A benchtop pipetting cabinet is closed above its door by a front cover that users look at all day. 150 a year are needed, for indoor use. Measure x from the cabinet's middle, z from the bench and y backward from the cover's front face.

- The door below is 788 wide, with its top edge at z 619 and corners of radius 35. Its back is 6 in front of the cover. No gap may show round it.
- Two hinge arms at x ±300 swing about an axis at y 8, z 632. Their inner edge sweeps a radius of 19.5.
- Frame edges at y 1.5 have M3 threads at x ±415, z 590 and 722.
- Side panels hide everything beyond x ±395.
- A lit slot starts at z 737.
- A crossbeam at y 12 must steady the cover at eight points without a mark on its face.

The cover is a flat sheet, so it is laser-cut from 1.5 mm steel, which fills the space in front of the frame edges. Steel also lets spacers for the crossbeam be welded to the back, so the visible face stays unpierced.

The lower edge has little freedom. Above z 619 a gap would show over the door even to a level eye; below about z 614 the hinge arms would strike it. Between the two, at 617.5, it would clear the arms but overlap the door by only 1.5. The door's back is 6 in front of the cover, so that would hide the gap only to an eye that looks down by less than 14°; an eye 200 above the edge and 500 in front of it looks down by 22°.

So I put the edge at z 613 and notch it for the arms. It reaches 6 mm down behind the door, which hides the gap up to 45°. The same 6 mm overlap follows the door round its corners, with a radius of 29. The 10 wide hinge arms each swing through a notch 16 wide at x ±300, up to z 617.5, which stays 2.9 inside the sweep of the arms' inner edge. Their feet on the door's back, 34 wide and 1 in front of the cover, hide the notches.

At each side an ear runs down to z 575 to reach the lower frame thread. The sheet is 842 wide, so its ends and all four 3.4 mm screw holes lie under the side panels. Its top edge, at z 737, forms the lower side of the lit slot.

The model, in build123d:

```python
"""Fascia."""

from build123d import *

FRONT = (0, -1, 0)
BELOW = (Align.CENTER, Align.CENTER, Align.MAX)
CLEAR = {3: 3.4, 4: 4.5, 5: 5.5}


def both(half):
    return (-half, half)


def middle(span):
    return sum(span) / 2


SKIN = 1.5
SKIN_X = 421  # the sheets run on under the side panels' rims
STRIP_Z = (737, 747)
FASCIA_LOW = 613
FASCIA_EAR = 575
FASCIA_SCREW_ZS = (590, 722)
FRAME_X = 410
FRAME_T = 10
SKIN_SCREW_X = FRAME_X + FRAME_T / 2
DOOR_X = 394
DOOR_R = 35
DOOR_LAP = 6  # as much as the door stands off, which hides the gap up to 45 degrees
HINGE_XS = both(300)
NOTCH_W = 16  # the hinge arms swing through these notches
NOTCH_TOP = 617.5


def facing(points, out, frame=Location()):
    """Places at the points whose z axis points along out."""
    return [frame * Plane(origin=p, z_dir=out).location for p in points]


def drilled(points, out, d, depth):
    with Locations(*facing(points, out)):
        Cylinder(d / 2, depth, align=BELOW, mode=Mode.SUBTRACT)


def field(us, vs, r=0, mode=Mode.ADD):
    """A rectangle of the sketch from edge to edge."""
    with Locations((middle(us), middle(vs))):
        RectangleRounded(us[1] - us[0], vs[1] - vs[0], r, mode=mode) if r else Rectangle(us[1] - us[0], vs[1] - vs[0], mode=mode)


def upright(y):
    """Drawn in x and z, extruded toward the front."""
    return Plane.XZ.offset(-y)


def skin_holes(points, out):
    drilled([(x, y, z) for x in both(SKIN_SCREW_X) for y, z in points], out, CLEAR[3], SKIN)


with BuildPart() as fascia:
    with BuildSketch(upright(SKIN)):
        field(both(SKIN_X), (FASCIA_EAR, STRIP_Z[0]))
        field(both(DOOR_X - DOOR_LAP), (FASCIA_EAR - DOOR_R, FASCIA_LOW), DOOR_R - DOOR_LAP, Mode.SUBTRACT)
        for x in HINGE_XS:
            field((x - NOTCH_W / 2, x + NOTCH_W / 2), (FASCIA_EAR, NOTCH_TOP), mode=Mode.SUBTRACT)
    extrude(amount=SKIN)
    skin_holes([(0, z) for z in FASCIA_SCREW_ZS], FRONT)

result = fascia.part
```
